- Cover the sawn end of an aluminium rail on a measuring machine, and stop the rail sliding out if its own screw loosens.
- Heights are from a granite ledge. The rail is 32 mm wide and occupies 35 to 47 mm.
- The rail ends flush with a support block, 68 mm wide and 47 mm high. The block has one M5 thread on the rail's centre line, at 12 mm.
- At one end of the machine the rail stops 2 mm short of the ledge's end. A sheet cover begins 2 mm beyond that end, 2 mm below ledge level.
- No working load; hands and cleaning cloths touch it.
- It should match the anodised block.
- Yearly need: 400.

With no working load, a flat plate is enough. I laser cut it from 3 mm 6061 and anodise it to match the block.

It is 32 mm wide, like the rail, and runs from 2 to 47 mm above the ledge. The top covers the rail end but for its two upper corners, which the radius leaves bare by 0.8 mm; deburr them before the plate goes on. The gap below keeps it off the stone. Corners have a 2 mm radius for hands and cloths.

A 5.5 mm hole at 12 mm takes the M5 screw. One screw leaves only friction to hold the plate upright. If it slips, a lower corner meets the ledge after about 9 degrees, with the plate still across the rail's end; I accept that for a cover.

The part in FreeCAD (millimetres):

```python
"""Track stop."""

import FreeCAD as App
import Part
from FreeCAD import Vector

CLEAR = {3: 3.4, 4: 4.5, 5: 5.5, 6: 6.6, 8: 9, 10: 11, 12: 13.5}

LEDGE_TOP = 805
TRACK_W = 32
TRACK_Z = (840, 852)
TRACK_STOP_T, TRACK_STOP_Z = 3, 12

# covers the track's end
plate = Part.makeBox(TRACK_W, TRACK_STOP_T, TRACK_Z[1] - LEDGE_TOP - 2, Vector(-TRACK_W / 2, -TRACK_STOP_T / 2, 2))
plate = plate.makeFillet(2, [e for e in plate.Edges if e.BoundBox.YLength > TRACK_STOP_T / 2])
plate = plate.cut(Part.makeCylinder(CLEAR[5] / 2, TRACK_STOP_T + 2, Vector(0, -TRACK_STOP_T / 2 - 1, TRACK_STOP_Z), Vector(0, 1, 0)))

result = plate
Part.show(result)
```
